Ninety-six samples of up to 80 µl are heated, cooled and discarded in this piece, 2,000,000 a year; 25 µl must follow the block with a time constant under 4 s. From the pocket floors and plate centre, it seats in 12 x 8 pockets at 9 mm pitch (17° included, 6.0 mm across at 11.5 ± 0.2 mm up), clears the 12 mm high block and its 8 mm high surround, and takes 5.6 mm cap plugs 2.5 mm long, film, a 115 x 78 mm lid pad, a 50 x 5.5 mm label on one long side, and eight lifting fingers 4 mm wide, 12 to 14 mm up, at ±39.5 mm on the long sides and ±32.3 mm on the short. Its outline is 127.76 x 85.48 mm, a reversed plate must show, and it bears 300 N from the lid, 20 N on one cap, 2,000 g in a supporting carrier, and 121 °C.

Speed of heating fixes the wells. 25 µl wets about 37 mm², but the round tip hangs over air, so the heat comes through the cone, about 28 mm² at mid-wall. At 0.2 W/(m K) its 0.20 mm polypropylene wall gives 3.7 s; a 0.25 mm wall would give 4.4 s and miss the 4 s limit by 0.4 s. Both figures count the wall alone, and 3.7 s leaves only 0.3 s for the water: at rest it would add about 2 s, and convection takes off only part of that. So 25 µl must also be timed in a trial well with this wall, seated in its block, and come under 4 s before the plate's mould is cut. Medical polypropylene also survives 121 °C, and injection moulding forms all 96 wells in one shot.

Each cone matches its pocket, 6.0 mm across at 11 mm from the tip, so it seats with the tip 0.3 to 0.7 mm clear. The mouth, 5.5 mm narrowing to 5.4 mm, grips the plugs. Rings 0.5 mm high gather the lid's force on 615 mm², or 0.49 MPa, to seal film.

A 1.0 mm deck joins the wells. Under 2,000 g its overhanging short edge sees about 15 MPa, roughly half of yield. The 1.2 mm wall round it stops 9.1 mm above the tips, over the surround, and gives the label a flat face.

Eight slots, 4.6 mm wide, let the fingers under the deck. They run out through the rim, so the mould opens straight without slides. A 5.5 mm cut corner is the key.

CAD program (build123d, mm):

```python
"""Plate. Heights are from the well tips, which seat 0.5 ± 0.2 mm above the pocket floors."""

from math import cos, radians, sin, tan
from build123d import *

LENGTH, WIDTH = 127.76, 85.48  # ANSI/SLAS 1 footprint, at the skirt's lower edge
CORNER_R = 3
KEY_CUT, KEY_R = 5.5, 2  # cut corner at A1
SKIRT_Z, DECK_Z, RIM_Z = 9.1, 14.9, 16.4
WALL, DECK = 1.2, 1.0
RIM_INSET = 1.3  # footprint to the rim's inner face
EDGE_R, ROOT_R = 0.5, 0.25
DRAFT, SHUT_OFF_DRAFT = 1, 3
EJECTORS = [(17.5, 39), (56.5, 37.5), (59.5, 17)]  # marks round the deck, the same in each quarter
EJECTOR_D, EJECTOR_DEPTH = 3, 0.05
SLOT_X, SLOT_Y, SLOT_Z = 39.5, 32.3, 11.1
SLOT_W, SLOT_DEPTH, SLOT_R, SHOULDER_R = 4.6, 1.4, 0.6, 1.2
LAND_W, LAND_DRAFT = 8.4, 0.5  # land round the slots of the long sides: flush at the footprint, it rises out of the wall
COLUMNS, ROWS, PITCH = 12, 8, 9  # ANSI/SLAS 4
RING_Z, RING_D, RING_TOP_D = 15.4, 7.6, 7.1  # film is stuck or welded to this ring; its flank has no blends
MOUTH_D, THROAT_D = 5.5, 5.4  # takes 8-cap strips; the throat gives the mouth its draft
LIP, LIP_R = 0.5, 1  # rounded lead-in for caps and tips
CONE, CONE_D, CONE_H = 17, 6, 11  # the standard PCR tube's cone, which bears in a block's pocket before the tip
WELL_WALL, FLOOR = 0.2, 0.3  # the thin wall runs on round the tip
NECK_D, FLARE_H = 6.3, 0.5  # above the cone the wall thickens and flares into the deck
UNDER_Z = DECK_Z - DECK
HALF_CONE = radians(CONE / 2)
WELLS = GridLocations(PITCH, PITCH, COLUMNS, ROWS).locations
FRONT = Plane((0, -WIDTH / 2, SKIRT_Z), x_dir=(1, 0, 0), z_dir=(0, -1, tan(radians(DRAFT))))
ON_EDGE = (Align.CENTER, Align.MIN)


def outline(inset=0):
    """The footprint with its cut corner, drawn in by inset."""
    a1 = (-LENGTH / 2, WIDTH / 2)
    with BuildSketch() as plan:
        Rectangle(LENGTH, WIDTH)
        fillet(plan.vertices().sort_by_distance(a1)[1:], CORNER_R)
        chamfer(plan.vertices().sort_by_distance(a1)[0], KEY_CUT)
        fillet(plan.vertices().sort_by_distance(a1)[:2], KEY_R)
        if inset:
            offset(amount=-inset)
    return plan.sketch


def underside():
    """The open room inside the skirt."""
    with BuildPart() as room:  # without ribs, so that it clears the block
        with BuildSketch(Plane.XY.offset(SKIRT_Z)):
            add(outline(WALL))
        extrude(amount=UNDER_Z - SKIRT_Z, taper=DRAFT)
        fillet(room.edges().group_by(Axis.Z)[-1], ROOT_R)
    return room.part


def slot_section():
    """A slot seen from outside, with heights from the skirt's lower edge."""
    with BuildSketch() as section:
        with Locations((0, SLOT_Z - SKIRT_Z)):
            Trapezoid(SLOT_W, RIM_Z - SLOT_Z, 90 + DRAFT, align=ON_EDGE)
        with Locations((0, RIM_Z - SKIRT_Z)):
            Rectangle(2 * SLOT_W, 1, align=ON_EDGE)
        levels = section.vertices().group_by(Axis.Y)
        fillet(levels[1].sort_by(Axis.X)[1:3], SHOULDER_R)
        fillet(levels[0], SLOT_R)
    return section.sketch


def slots():
    """Open to the top, so that the mould's halves shut on each other in the windows under the deck."""
    with BuildPart() as blade:
        with BuildSketch(Plane.XZ):
            add(slot_section())
        extrude(amount=2 * WALL, both=True)
        split(bisect_by=Plane((0, SLOT_DEPTH, SLOT_Z - SKIRT_Z), z_dir=(0, -1, tan(radians(SHUT_OFF_DRAFT)))))
    sides = [(0, SLOT_X, WIDTH), (90, SLOT_Y, LENGTH), (180, SLOT_X, WIDTH), (270, SLOT_Y, LENGTH)]
    return [Rot(Z=turn) * Pos(x, -across / 2, SKIRT_Z) * blade.part for turn, along, across in sides for x in (-along, along)]


def lands():
    """Thin wedges on the long walls, round the slots."""
    with BuildPart() as wedges:
        with BuildSketch(FRONT):
            with Locations((-SLOT_X, 0), (SLOT_X, 0)):
                Trapezoid(LAND_W, RIM_Z - SKIRT_Z - SHOULDER_R, 90 - SHUT_OFF_DRAFT, align=ON_EDGE)
                add(offset(slot_section(), SLOT_R, mode=Mode.PRIVATE), mode=Mode.SUBTRACT)
        extrude(amount=WALL)
        split(bisect_by=Plane(FRONT.origin, z_dir=(0, 1, -tan(radians(LAND_DRAFT)))))
        mirror(about=Plane.XZ)
    return wedges.part


def frame():
    """Deck, half skirt and rim, with the slots, their lands and the ejector marks."""
    with BuildPart() as body:
        with BuildSketch(Plane.XY.offset(SKIRT_Z)):
            add(outline())
        extrude(amount=RIM_Z - SKIRT_Z, taper=DRAFT)
        add(underside(), mode=Mode.SUBTRACT)
        with BuildSketch(Plane.XY.offset(DECK_Z)):
            add(outline(RIM_INSET))
        extrude(amount=RIM_Z - DECK_Z, taper=-DRAFT, mode=Mode.SUBTRACT)
        add(slots(), mode=Mode.SUBTRACT)
        fillet(body.edges().group_by(Axis.Z)[-1], EDGE_R)  # runs on down the slots
        fillet(body.edges().filter_by_position(Axis.Z, DECK_Z - 0.01, DECK_Z + 0.01), ROOT_R)
        add(lands())
        with BuildSketch(Plane.XY.offset(DECK_Z)):
            for x, y in EJECTORS:
                with GridLocations(2 * x, 2 * y, 2, 2):
                    Circle(EJECTOR_D / 2)
        extrude(amount=-EJECTOR_DEPTH, mode=Mode.SUBTRACT)
    return body.part


def round_end(z, wall=0):
    """The arc from the axis at height z that runs tangent into the cone, or into a cone wall inside it."""
    radius = (CONE_D / 2 * cos(HALF_CONE) - (CONE_H - z) * sin(HALF_CONE) - wall) / (1 - sin(HALF_CONE))
    return RadiusArc((0, z), (radius * cos(HALF_CONE), z + radius * (1 - sin(HALF_CONE))), -radius)


def well():
    """The outside of one well: round tip, cone, neck and sealing ring."""
    with BuildPart() as body:
        with BuildSketch(Plane.XZ):
            with BuildLine():
                tip = round_end(0)
                Polyline(tip @ 1, (CONE_D / 2, CONE_H), (NECK_D / 2, UNDER_Z - FLARE_H), (NECK_D / 2 + ROOT_R, UNDER_Z),
                         (RING_D / 2, DECK_Z), (RING_TOP_D / 2, RING_Z), (0, RING_Z), tip @ 0)
            make_face()
        revolve(axis=Axis.Z)
    return body.part


def bore():
    """The inside of one well: round floor, cone, nearly straight mouth and its lead-in."""
    throat_z = CONE_H - ((CONE_D - THROAT_D) / 2 - WELL_WALL / cos(HALF_CONE)) / tan(HALF_CONE)
    with BuildPart() as body:
        with BuildSketch(Plane.XZ):
            with BuildLine():
                floor = round_end(FLOOR, WELL_WALL)
                lip = RadiusArc((MOUTH_D / 2, RING_Z - LIP), (MOUTH_D / 2 + LIP, RING_Z), LIP_R)
                Polyline(floor @ 1, (THROAT_D / 2, throat_z), lip @ 0)
                Polyline(lip @ 1, (0, RING_Z), floor @ 0)
            make_face()
        revolve(axis=Axis.Z)
    return body.part


with BuildPart() as plate:
    add(frame())
    with Locations(WELLS):
        add(well())
        add(bore(), mode=Mode.SUBTRACT)

result = plate.part
```
